- 5,000 a year, for the fastest wheel in a servo's gear train, which reverses at every correction.
- Datum: lower end of the steel hub that carries it. The hub is 3.025 mm in diameter, 1.2 mm long and bored 2.03 mm; larger pinion teeth begin above it.
- Driven by an 8-tooth brass pinion, module 0.3, 20°, shifted out 0.5 module, on an axis 7.5 mm away, between −0.05 and 1.45 mm. Reduction 5.25:1.
- A fixed floor lies at −0.05 mm; a stop lug sweeps over the wheel at 1.5 mm. Another wheel, on the brass pinion's axis, turns above 1.4 mm.
- 39 mN m at stall, with no gear losses counted; 7,280 rpm free.
- Grease, −20 to 60 °C.

Inertia matters most here, because the wheel spins fast and keeps reversing. Aluminium 7075-T6 has about a third of steel's density. Hard anodising gives the teeth a wearing skin against the brass pinion.

The ratio fixes 42 teeth. They are shifted in by half a module to suit the pinion, which makes the wheel 12.9 mm over its tips. The teeth are 1.0 mm wide, from 0.2 to 1.2 mm, so they stay inside the pinion's length and 0.3 mm under the lug. A 4 mm boss fills the 0.2 mm below them and keeps the toothed disc off the floor.

The bore is 3.0 mm, a 0.025 mm press on the hub. Stall torque needs 39 / 1.5 = 26 N of grip at the bore. The wheel is turned from bar and hobbed.

The model, in CadQuery:

```python
"""First wheel."""

import math
import cadquery as cq

STAGE_1 = (0.3, 8, 42, 0.06)  # module 0.3 is the finest hob
PRESSURE_ANGLE, SHIFT = 20, 0.5  # pinions are shifted out, wheels in
PINION_TOPPING, PINION_BACKLASH = 0.1, 0.01  # off each pinion's diameter; off each of its teeth
FIRST_HUB_D = 3.0
FIRST_HUB_L = 1.2
FIRST_BOSS_D = 4.0
FIRST_WHEEL_W = 1.0


def tip_d(stage, wheel):
    module, pinion_teeth, wheel_teeth, _ = stage
    if wheel:
        return module * (wheel_teeth + 2 - 2 * SHIFT)
    return module * (pinion_teeth + 2 + 2 * SHIFT) - PINION_TOPPING


def backlash(stage, wheel):
    return stage[3] if wheel else PINION_BACKLASH


def polar(radius, angle):
    return radius * math.cos(angle), radius * math.sin(angle)


def gear_outline(stage, wheel):
    """Involute teeth of a stage's wheel or pinion, the first on +X."""
    module, count, shift = stage[0], stage[2 if wheel else 1], -SHIFT if wheel else SHIFT
    pressure, pitch_r = math.radians(PRESSURE_ANGLE), module * count / 2
    base_r, tip_r, root_r = pitch_r * math.cos(pressure), tip_d(stage, wheel) / 2, pitch_r - module * (1.25 - shift)
    foot_r = max(base_r, root_r)
    at_base = (math.pi / 2 + 2 * shift * math.tan(pressure) - backlash(stage, wheel) / module) / count + math.tan(pressure) - pressure
    flank = []
    for r in (foot_r, (foot_r + tip_r) / 2, tip_r):
        roll = math.acos(base_r / r)
        flank.append((r, at_base - math.tan(roll) + roll))
    foot, land, step = flank[0][1], flank[-1][1], 2 * math.pi / count
    middle_r, middle = flank[1]
    outline = cq.Workplane("XY").moveTo(*polar(root_r, -foot))
    for at in (k * step for k in range(count)):
        if foot_r > root_r:
            outline = outline.lineTo(*polar(foot_r, at - foot))
        outline = (
            outline
            .threePointArc(polar(middle_r, at - middle), polar(tip_r, at - land))
            .threePointArc(polar(tip_r, at), polar(tip_r, at + land))
            .threePointArc(polar(middle_r, at + middle), polar(foot_r, at + foot))
        )
        if foot_r > root_r:
            outline = outline.lineTo(*polar(root_r, at + foot))
        outline = outline.threePointArc(polar(root_r, at + step / 2), polar(root_r, at + step - foot))
    return outline.close()


teeth = gear_outline(STAGE_1, True).extrude(FIRST_WHEEL_W).translate((0, 0, FIRST_HUB_L - FIRST_WHEEL_W))

wheel = (
    cq.Workplane("XY")
    .circle(FIRST_BOSS_D / 2)
    .extrude(FIRST_HUB_L)
    .union(teeth)
    .faces(">Z")
    .workplane(origin=(0, 0, FIRST_HUB_L))
    .hole(FIRST_HUB_D)
)

result = wheel
```
